A 10 g camera head hangs under a drone's battery door and is tilted by hand from level to 90 degrees down; this piece joins the two, 60,000 a year, and must take 15 N pushed rearward on the lens. From the bay's middle on the door's outer face, it slides 1.4 mm rearward into a 1.4 mm gap over two lips, one at the front of a block 7 mm wide that runs from 9 to 2.5 mm forward, the other on a hook 15.8 mm rearward, and the door has a 4.4 mm wide window from 9 to 11 mm rearward to lock it. The tilt axis lies 14 mm forward and 15.9 mm down, in a head with an 8.4 mm slot that ends 2.72 mm from the axis, 3.2 mm journals out to 11.6 mm each side and friction rings of 3 × 1 mm; at level the head's top lies 13 mm above the axis and its back 11.6 mm behind it, joined by an 11.6 mm radius; a 1.4 mm lead must be held 7 mm rearward, and moulds may have two slides.

The piece is a flat plate with a tongue. The plate, 1.2 mm thick and 12.6 mm wide, enters the lips from the front, with a window round the door's block. A spring tab 4 mm wide clicks into the door and is estimated to let go at 7 N.

The tongue fills the head's slot, 8 mm wide and 5.4 mm deep, so the slot's ends stop it at level and straight down. Two 3 mm trunnions carry the head and the friction rings.

A push on the lens bends the plate just where the window weakens it. Two ribs therefore run from the tongue's sides past the window, shaped to clear the head at every tilt. They are estimated at 24 MPa under 15 N, to be tested.

Two jaws, with a gap 0.25 mm narrower than the lead, take its pull. It is moulded in ABS, and the two permitted slides form the trunnions.

The part in CadQuery (millimetres):

```python
"""Camera bracket. Drawn where it hangs under the door: y runs rearward from the bay's middle, and z = 0 lies 22.7 mm above the door's outer face."""

import math
import cadquery as cq

DRAFT = 1
BORE_DRAFT = 0.6
BELLY_FLAT = -22.7
PINCH = 0.25
HOOK_W, HOOK_Y, HOOK_LIP, BLOCK_Y, BLOCK_L = 7, 15.8, 1.2, -9, 6.5
TILT_Y = -14
TILT_Z = -38.6
TONGUE_W, TONGUE_R, TRUNNION_D, TRUNNION_END = 8, 2.7, 3, 11.5
CAMERA_LEAD_D = 1.4
CAMERA_LEAD_Z = -26.1
CAMERA_LEAD_Y = 7
BRACKET_W, BRACKET_T, BRACKET_SLIDE = 12.6, 1.2, 1.4
BRACKET_UNDER = BELLY_FLAT - 0.15 - BRACKET_T
BRACKET_RIB = [(TILT_Y - TONGUE_R, -25.35), (TILT_Y + 1.8, -25.35), (-8, -26.7), (-3, -26.7), (CAMERA_LEAD_Y - 2, -25.4), (CAMERA_LEAD_Y + 2, -25.4)]
CLICK_Y, CLICK_W, CLICK_H = 9, 4, 0.75  # lets go at about 7 N


def lean(height, angle=DRAFT):
    return abs(height) * math.tan(math.radians(angle))


def slab(x0, x1, y0, y1, tip, root, draft=0):
    """An upright rib or pocket with these sides at its tip, wider toward its root."""
    more, way = 2 * lean(root - tip, draft), math.copysign(1, tip - root)
    plane = cq.Plane(origin=((x0 + x1) / 2, (y0 + y1) / 2, root), xDir=(1, 0, 0), normal=(0, 0, way))
    return cq.Workplane(plane).rect(abs(x1 - x0) + more, abs(y1 - y0) + more).extrude(abs(tip - root), taper=draft)


top, under, front = BRACKET_UNDER + BRACKET_T, BRACKET_UNDER, TILT_Y - TONGUE_R
slim, rib_from = lean(under - TILT_Z, BORE_DRAFT), HOOK_W / 2 + 0.15

# a channel, open to the front
tongue = (
    cq.Workplane("YZ", origin=(0, TILT_Y, 0))
    .polyline([(-TONGUE_R, under), (slim - TONGUE_R, TILT_Z - 0.6), (-1.5, TILT_Z - 2.1), (TONGUE_R - slim, TILT_Z - 2.1), (TONGUE_R, under)])
    .close()
    .extrude(TONGUE_W / 2, both=True)
    .intersect(slab(slim - TONGUE_W / 2 + 0.04, TONGUE_W / 2 - slim - 0.04, front - 1, 0, TILT_Z - 3, under, BORE_DRAFT))
)

# they run along the tongue's sides and carry its load past the window
ribs = (
    cq.Workplane("YZ")
    .polyline([(front, under), *BRACKET_RIB, (HOOK_Y - 3, under)])
    .close()
    .extrude(BRACKET_W / 2, both=True)
    .cut(slab(-rib_from, rib_from, BLOCK_Y - HOOK_LIP - 0.15, HOOK_Y, under, -28))
)
# Two jaws grip the camera's lead
slot = (CAMERA_LEAD_D - PINCH) / 2
for s in (1, -1):
    ribs = ribs.union(slab(-BRACKET_W / 2, -rib_from, CAMERA_LEAD_Y + s * slot, CAMERA_LEAD_Y + s * (slot + 1.2), CAMERA_LEAD_Z - CAMERA_LEAD_D, BRACKET_RIB[-1][1]))

bracket = (
    cq.Workplane("XY", origin=(0, front, under))
    .box(BRACKET_W, HOOK_Y - 0.05 - front, BRACKET_T, centered=(True, False, False))
    .edges("|Z and >Y")
    .fillet(1)
)
# window for the door's block
window_y = BLOCK_Y - 0.05
bracket = bracket.cut(slab(-rib_from, rib_from, window_y, window_y + BLOCK_L + BRACKET_SLIDE + 0.3, top, under))
# the click's spring
bracket = bracket.cut(slab(-CLICK_W / 2 - 1, CLICK_W / 2 + 1, CLICK_Y + 3 - 11.5, CLICK_Y + 3, top, under))
bracket = bracket.union(slab(-CLICK_W / 2, CLICK_W / 2, CLICK_Y + 1.9 - 11, CLICK_Y + 1.9, top, under))
click = (
    cq.Workplane("YZ")
    .polyline([(CLICK_Y - 0.1, top), (CLICK_Y + 1.9, top), (CLICK_Y + 0.8, top + CLICK_H), (CLICK_Y + 0.4, top + CLICK_H)])
    .close()
    .extrude(CLICK_W / 2, both=True)
)
trunnion = (
    cq.Workplane("YZ", origin=(TONGUE_W / 2 - 0.6, TILT_Y, TILT_Z))
    .circle(TRUNNION_D / 2)
    .extrude(TRUNNION_END - TONGUE_W / 2 + 0.6)
)
bracket = (
    bracket.union(click)
    .union(tongue)
    .union(ribs)
    .cut(slab(1.4 - TONGUE_W / 2, TONGUE_W / 2 - 1.4, TILT_Y - 2 * TONGUE_R, TILT_Y + TONGUE_R - 1.5, under, TILT_Z - 3, BORE_DRAFT))
    .union(trunnion)
    .union(trunnion.mirror("YZ"))
)

result = bracket
```
